On a tug's drive axle, something must fill the gap between the outer bearing and the wheel hub, so that one M8 screw in the axle's end clamps hub and bearing against the axle's collar.

- Axle diameter at this place: 19.95 mm.
- Bearing 6004: its inner ring's face is 27 mm across, with a seal just outside it.
- The hub's face lies 7 mm from the bearing's.
- A fixed housing lip of 36 mm bore surrounds the first 3 mm.
- It turns with the axle and passes the wheel's side thrust of 243 N on top of the clamping. The thrust acts where the tyre meets the floor, 75 mm below the axle's middle.
- The wheel must run true.
- Dry hall, no upkeep; 400 a year.

What matters here is two parallel faces, since any error tilts the wheel. A plain ring, turned from free-cutting steel and faced on both sides, gives that.

The length is the 7 mm gap. The outside is 26 mm, just under the inner ring's 27, so it backs the ring but cannot rub the seal, and the housing lip stays 5 mm away. The bore is 20 mm, a slip fit on the axle that still goes on after zinc plating at 8 µm.

All edges have 0.3 mm chamfers, which keep burrs off the clamped faces. About 173 mm² of face remains, so the side thrust by itself adds only 1.4 MPa. Its 75 mm lever counts for more: 18 N m on the face's section modulus of 913 mm³ adds up to 20 MPa at the edge, if the hub's fit on the axle takes none of it. That is little for steel, and about 4 kN of clamping keeps the faces closed, which a properly tightened M8 screw well exceeds.

The model, in build123d:

```python
"""Wheel spacer."""

from build123d import *

WHEEL_W = 50
TRACK = 440
WHEEL_X = (TRACK - WHEEL_W) / 2
DISH_DEEP = 33
BEARING_BORE = 20
BEARING_W = 12
BEARING_X = (185, 209)
COLLAR_D = 26
SPACER_X = BEARING_X[1] + BEARING_W
SPACER_L = WHEEL_X + DISH_DEEP - SPACER_X


def half_section(profile):
    """The sketch of a turned piece, from (diameter, z) corners."""
    with BuildSketch(Plane.XZ) as sketch:
        Polygon(*[(d / 2, z) for d, z in profile], align=None)
    return sketch.sketch


def sleeve_profile(outer, bore, length, edge=0.5):
    """A plain turned ring with all four edges chamfered."""
    return [(bore + 2 * edge, 0), (outer - 2 * edge, 0), (outer, edge), (outer, length - edge), (outer - 2 * edge, length),
            (bore + 2 * edge, length), (bore, length - edge), (bore, edge)]


SPACER_PROFILE = sleeve_profile(COLLAR_D, BEARING_BORE, SPACER_L, 0.3)

with BuildPart() as spacer:
    revolve(half_section(SPACER_PROFILE), Axis.Z)

result = spacer.part
```
